- The thumb of a prosthetic hand carries its own motor and climbs round a fixed worm wheel. This is its skeleton.
- Datum: the pivot axis, y along it, x toward the thumb's tip, worm at z = 13.85.
- Pivot: a fixed 4 mm pin in a fork 14.2 mm wide inside, with two flanged bushes, 5.5 mm outside, flanges 0.5 thick.
- Wheel: 22 mm across, 7.1 wide.
- Worm bearings: thrust 10 x 4, outer faces at x = ±10.2; ball 8 x 2 beyond. An M11 x 0.75 plug with an 11.2 mm pilot seats at x = 14.7; it holds the motor, and the ball bearing next to it.
- Motor: 10 mm, x = 15.9 to 59.9.
- Travel is 65 degrees, stopped 2 degrees beyond each end by a fixed 4 mm pin, 6.2 from the pivot, opposite the worm at mid-travel.
- A plastic thumb shell needs support to x = 50 or more. A 2 mm pin along y, at x = 44 and z = 4.4, holds it.
- Beyond x = 20 stay above y = -2: the palm passes there.
- Load: 31 N at x = 80; 251 N along the worm. Force is measured in two directions.
- 100 a year.

Worm, pivot and thumb shell must stay true to each other under 251 N, so one piece of 7075-T6 is milled from the block. The worm's stepped bore opens toward the motor, and all its seats are cut from that end in one set-up.

The housing is 13 mm wide, which with the two bush flanges leaves 0.1 mm at each side in the fork. A 7.2 mm slot takes the wheel and leaves 2.9 mm cheeks for the bushes. An arc-shaped notch in these cheeks meets the fixed pin at both ends of travel, so the stop needs no extra part.

Beside the motor the housing runs out into a tang that reaches x = 56. It lies between y = -1 and 6.5, clear of the palm, and 1.7 mm under the motor. At 7.5 x 5.5 mm its modulus is 37.8 mm³. The thumb force bends its root, near x = 21, with 31 × 59 = 1,830 N mm: 48 MPa, safe and still enough strain for gauges on two faces.

The part in CadQuery (millimetres):

```python
"""Thumb body. The worm's housing, drawn out into a tang beside the motor. The ends of a notch in its cheeks stop on the wheel's pin."""

import math
import cadquery as cq

PIVOT_D = 4
LEAD_IN = 0.3
PIVOT_SEAT = 5.5
DOWEL_D = 2
WORM_MODULE = 0.7
WORM_D = 8.1
WHEEL_TEETH = 28
WORM_CENTRES = (WORM_D + WORM_MODULE * WHEEL_TEETH) / 2
WORM_SEAT = 6.2
THRUST_D = 10
THRUST_WIDTH = 4
PLAIN_D = 8
PLAIN_WIDTH = 2
RACE_GAP = 0.2
REAMER_PILOT = 7.4  # the thumb's front bearing lies beyond a boring head's reach: its shoulder is what the reamer leaves
THRUST_END = WORM_SEAT + THRUST_WIDTH
WORM_END = THRUST_END + RACE_GAP + PLAIN_WIDTH
MOUNT_WIDTH = 13
MOUNT_X = (-13, 14.7)
MOUNT_SLOT = 7.2
SLOT_CORNER = 2.1
MOUNT_LOW, MOUNT_TOP = WORM_CENTRES - MOUNT_WIDTH / 2, WORM_CENTRES + MOUNT_WIDTH / 2
WHEEL_ROOMS = [(11.8, MOUNT_LOW), (9.3, 11.4)]  # half length and top of the slot, and of the window to the worm
PLUG_D = 11
PLUG_PILOT = (11.2, 0.9)
PLUG_TAPPED = 5.6
THUMB_RANGE = [-50, 15]
OVERRUN = 2
ANCHOR_R, ANCHOR_BOSS, ANCHOR_PLAY = 6.2, 15, 0.2  # the pin that holds the thumb's wheel is also its stop
FRAME_CORNER = 3.2
THUMB_TANG = (7.5, 5.5)
THUMB_ROOT_X = MOUNT_X[1]
THUMB_END = 56
THUMB_PIN_X = 44
THUMB_CORNER = (3.6, 2)


def sin(degrees):
    return math.sin(math.radians(degrees))


def cos(degrees):
    return math.cos(math.radians(degrees))


TANG_Y, TANG_Z = ((end - size, end) for end, size in zip((MOUNT_WIDTH / 2, MOUNT_LOW - 0.2), THUMB_TANG))  # to one side, clear of the palm in the key grip


def touch(x, y, side):
    """Where the tangent from a point meets the boss, clockwise (-1) or anticlockwise (1) of the point."""
    r = ANCHOR_BOSS / 2
    way = math.atan2(y, x) + side * math.acos(r / math.hypot(x, y))
    return r * math.cos(way), r * math.sin(way)


WORM_BORES = [(PLAIN_D, -WORM_END), (THRUST_D, -THRUST_END), (PLUG_D, MOUNT_X[1] - PLUG_TAPPED), (PLUG_PILOT[0], MOUNT_X[1] - PLUG_PILOT[1] - 0.1)]

sweep, half = (THUMB_RANGE[1] - THUMB_RANGE[0]) / 2 + OVERRUN - math.degrees(ANCHOR_PLAY / 2 / ANCHOR_R), MOUNT_WIDTH / 2
root = THUMB_ROOT_X + 2 * FRAME_CORNER

# the outline from the side: boss, tang and housing
side = (
    cq.Workplane("XZ")
    .moveTo(*touch(MOUNT_X[0], MOUNT_LOW + 1, 1))
    .threePointArc((0, -ANCHOR_BOSS / 2), touch(root, TANG_Z[0], -1))
    .lineTo(root, TANG_Z[0])
    .lineTo(THUMB_END - 0.6, TANG_Z[0])
    .lineTo(THUMB_END, TANG_Z[0] + 0.6)
    .lineTo(THUMB_END, TANG_Z[1] - 0.6)
    .lineTo(THUMB_END - 0.6, TANG_Z[1])
    .lineTo(MOUNT_X[1], TANG_Z[1])
    .lineTo(MOUNT_X[1], MOUNT_TOP + THUMB_CORNER[1])
    .lineTo(MOUNT_X[0] + 2 * THUMB_CORNER[0], MOUNT_TOP + THUMB_CORNER[1])
    .lineTo(MOUNT_X[0], MOUNT_TOP - THUMB_CORNER[1])
    .lineTo(MOUNT_X[0], MOUNT_LOW + 1)
    .close()
    .extrude(MOUNT_WIDTH, both=True)
)

# the notch for the wheel's pin, with round ends
notch_r = (PIVOT_D + ANCHOR_PLAY) / 2
inner, outer = ANCHOR_R - notch_r, ANCHOR_R + notch_r
tip_x = ANCHOR_R * sin(sweep) + notch_r * cos(sweep)
tip_z = -ANCHOR_R * cos(sweep) + notch_r * sin(sweep)
notch = (
    cq.Workplane("XZ")
    .moveTo(-outer * sin(sweep), -outer * cos(sweep))
    .threePointArc((0, -outer), (outer * sin(sweep), -outer * cos(sweep)))
    .threePointArc((tip_x, tip_z), (inner * sin(sweep), -inner * cos(sweep)))
    .threePointArc((0, -inner), (-inner * sin(sweep), -inner * cos(sweep)))
    .threePointArc((-tip_x, tip_z), (-outer * sin(sweep), -outer * cos(sweep)))
    .close()
    .extrude(MOUNT_WIDTH, both=True)
)

# the section across, round over the worm
body = (
    cq.Workplane("YZ")
    .moveTo(-half, -ANCHOR_BOSS)
    .lineTo(half, -ANCHOR_BOSS)
    .lineTo(half, WORM_CENTRES)
    .threePointArc((0, MOUNT_TOP), (-half, WORM_CENTRES))
    .close()
    .extrude(THUMB_END, both=True)
    .intersect(side)
    .cut(notch)
)

# room for the motor beside the tang
body = body.cut(
    cq.Workplane("XY", origin=(THUMB_ROOT_X + THUMB_END / 2, TANG_Y[0] - 5, 0))
    .box(THUMB_END + 0.8, 10, 2 * TANG_Z[1])
    .edges("|Z")
    .fillet(FRAME_CORNER)
)

# the wheel's slot, and the worm's stepped bore, which is open toward the motor
for length, top in WHEEL_ROOMS:
    body = body.cut(
        cq.Workplane("XY", origin=(0, 0, top - 20))
        .box(2 * length, MOUNT_SLOT, 20, centered=(True, True, False))
        .edges("|Z")
        .fillet(SLOT_CORNER)
    )
for d, start in [(REAMER_PILOT, MOUNT_X[0]), *WORM_BORES]:
    body = body.cut(
        cq.Workplane("YZ", origin=(start, 0, WORM_CENTRES)).circle(d / 2).extrude(MOUNT_X[1] - start)
    )

# the pivot's bore, with a chamfer at each mouth
pivot = (
    cq.Workplane("XY")
    .polyline([
        (0, -half),
        (PIVOT_SEAT / 2 + LEAD_IN, -half),
        (PIVOT_SEAT / 2, -half + LEAD_IN),
        (PIVOT_SEAT / 2, half - LEAD_IN),
        (PIVOT_SEAT / 2 + LEAD_IN, half),
        (0, half),
    ])
    .close()
    .revolve(360, (0, 0), (0, 1))
)
thumb_pin = (
    cq.Workplane("XZ")
    .center(THUMB_PIN_X, sum(TANG_Z) / 2)
    .circle(DOWEL_D / 2)
    .extrude(MOUNT_WIDTH, both=True)
)
body = body.cut(pivot).cut(thumb_pin)

result = body
```
